Torque has to pass from a fixed motor to an eccentric shaft that travels 40 mm with a riveting ram. This shaft is the sliding link.

Datum is the top face of the eccentric shaft, up positive. That shaft has an 11 mm bore, 28 mm deep, and a 4 mm cross hole 18 mm below its top. Above stands the motor's sleeve, with a hexagon bore of 12.1 mm across flats, 30 mm long. It spans 4 to 34 mm with the ram drawn back, and 44 to 74 mm with the ram out. Over the hexagon the sleeve is bored 14 mm, and the motor's shaft ends 80 mm above the datum when the ram is back.

Torque is 5.1 N m, 11 N m at peak, at 1,400 rpm, and the link slides at every rivet. The two axes may differ slightly. Twenty a year.

Length is settled by the two ends of the stroke. With the ram out, the hexagon bore ends at 74 mm, so the shaft reaches exactly there and fills the 30 mm but for its end chamfer. With the ram back it ends 6 mm short of the motor's shaft, and its corners, 13.9 mm across, still pass the 14 mm bore.

I saw it from bright hexagon bar of 12 mm, which gives the sliding flats without milling. The lower 26 mm is turned to 10.9 mm and enters the eccentric shaft; the hexagon's shoulder rests on top. A 4 mm cross hole takes the pin.

Both ends have 0.1 mm of play, so the shaft finds its own line between axes that don't quite agree. At 11 N m the round end sees 16 x 11,000 / (π x 10.9³) = 43 MPa before the hole's effect. Wear matters more, so the 42CrMo4 is hardened where it slides.

CAD program (FreeCAD, mm):

```python
"""Polygon shaft. The datum, the top face of the eccentric shaft, lies at z = 66; up is +z."""

import math

import FreeCAD as App
import Part
from FreeCAD import Vector

SHAFT_TOP = 66
HEX_AF, HEX_TOP, HEX_TANG, HEX_TANG_L, HEX_PIN_Z = 12, 140, 11, 26, 48
HEX_PLAY = 0.1  # at both ends of the hexagon shaft, so that it finds its own line
CROSS_PIN = (4, 24)
LEAD_IN = 0.5


def start(d, z, way=-1, c=LEAD_IN):
    """The chamfer at the top of an outside (way -1) or a bore (way 1)."""
    return [(d + 2 * way * c, z), (d, z - c)]


def finish(d, z, way=-1, c=LEAD_IN):
    return [(d, z + c), (d + 2 * way * c, z)]


def section(contour):
    """Half section of a round piece from (diameter, z) points."""
    points = [Vector(d / 2, 0, z) for d, z in contour]
    return Part.Face(Part.makePolygon(points + points[:1]))


HEX_END = SHAFT_TOP - HEX_TANG_L
HEX_OUT = [*start(HEX_AF + 3, HEX_TOP, c=2), (HEX_AF + 3, SHAFT_TOP), (HEX_TANG - HEX_PLAY, SHAFT_TOP), *finish(HEX_TANG - HEX_PLAY, HEX_END)]

corner_radius = HEX_AF / 2 / math.cos(math.radians(30))
corners = [
    Vector(corner_radius * math.cos(math.radians(60 * i)), corner_radius * math.sin(math.radians(60 * i)), HEX_END)
    for i in range(6)
]
hexagon = Part.Face(Part.makePolygon(corners + corners[:1]))
part = hexagon.extrude(Vector(0, 0, HEX_TOP - HEX_END))

envelope = section([*HEX_OUT, (0, HEX_END), (0, HEX_TOP)]).revolve(Vector(0, 0, 0), Vector(0, 0, 1), 360)
part = part.common(envelope)

cross_hole = Part.makeCylinder(CROSS_PIN[0] / 2, HEX_AF, Vector(-HEX_AF / 2, 0, HEX_PIN_Z), Vector(1, 0, 0))
part = part.cut(cross_hole)

result = part
Part.show(result)
```
